Holding the foot of a front window in a shop counter is this part's whole job, and it must come away with hand tools when the pane is replaced.

The window stands in a rebate along a wooden rail. Behind the glass the rebate's floor is 24 mm deep, measured from the back of the glass to the rail's rear edge. In front of the glass a lip rises 10 mm above that floor; customers should see nothing above it. Similar strips at the two sides leave 926 mm between them. The rail is 32 mm thick under the floor.

A customer leaning on the glass may push 100 N against this part, spread along it. It is worked on from inside the case, from above. There are two windows in each counter and 30 counters a year.

It is a plain mahogany strip, 925.4 x 24 x 10 mm, sawn from planed stock and drilled. The 10 mm height brings it level with the lip, so it is hidden from the front. The 24 mm width fills the floor and finishes flush with the rail. At 0.6 mm shorter than the gap, it drops in without scraping the side strips.

Three countersunk 3 x 25 screws hold it, one in the middle and one 380 mm to each side. They go down into the rail, where a screwdriver reaches them from inside. Each has 15 mm in the rail. A 100 N push is about 33 N a screw, or 33 / (3 x 10) = 1.1 MPa on the strip's wood.

The screws' centres sit 14 mm from the glass, clear of its edge, and 10 mm from the strip's rear. That leaves 8.4 mm of wood behind the holes and 6.8 mm behind the countersinks. There is no glue, since the strip has to come off.

The model, in FreeCAD:

```python
"""Front bead.

x runs along the bead from its middle, y inward from the counter's front edge and z up from the rebate's floor.
The back of the glass is at y = 91.
"""

import FreeCAD as App
import Part
from FreeCAD import Vector

LENGTH = 2250
HL = LENGTH / 2
END_PLAY = 0.6
BEAD_SCREW = (3, 25)
GLASS_GROOVE = 10
POST_IN = 72
POST_T = 43
PILASTER_W = 56
POST_BACK = POST_IN + POST_T
PILASTERS = [k * (HL - POST_BACK - PILASTER_W / 2) for k in (-1, 0, 1)]
PANE, PANE_IN = 6, 85
BEAD_SCREW_IN = 105
FRONT_BEAD_SCREWS = (-380, 0, 380)
BAY_L = PILASTERS[2] - PILASTER_W
BEAD_IN = PANE_IN + PANE

bead_l = BAY_L - END_PLAY
bead = Part.makeBox(bead_l, POST_BACK - BEAD_IN, GLASS_GROOVE, Vector(-bead_l / 2, BEAD_IN, 0))

hole_r = (BEAD_SCREW[0] + 0.2) / 2
head_r = (2 * BEAD_SCREW[0] + 0.4) / 2
cutters = []
for x in FRONT_BEAD_SCREWS:
    cutters.append(Part.makeCylinder(hole_r, GLASS_GROOVE, Vector(x, BEAD_SCREW_IN, 0)))
    # 90 degree countersink, as deep as its radius
    cutters.append(Part.makeCone(0, head_r, head_r, Vector(x, BEAD_SCREW_IN, GLASS_GROOVE - head_r)))

result = bead.cut(cutters).removeSplitter()
Part.show(result)
```
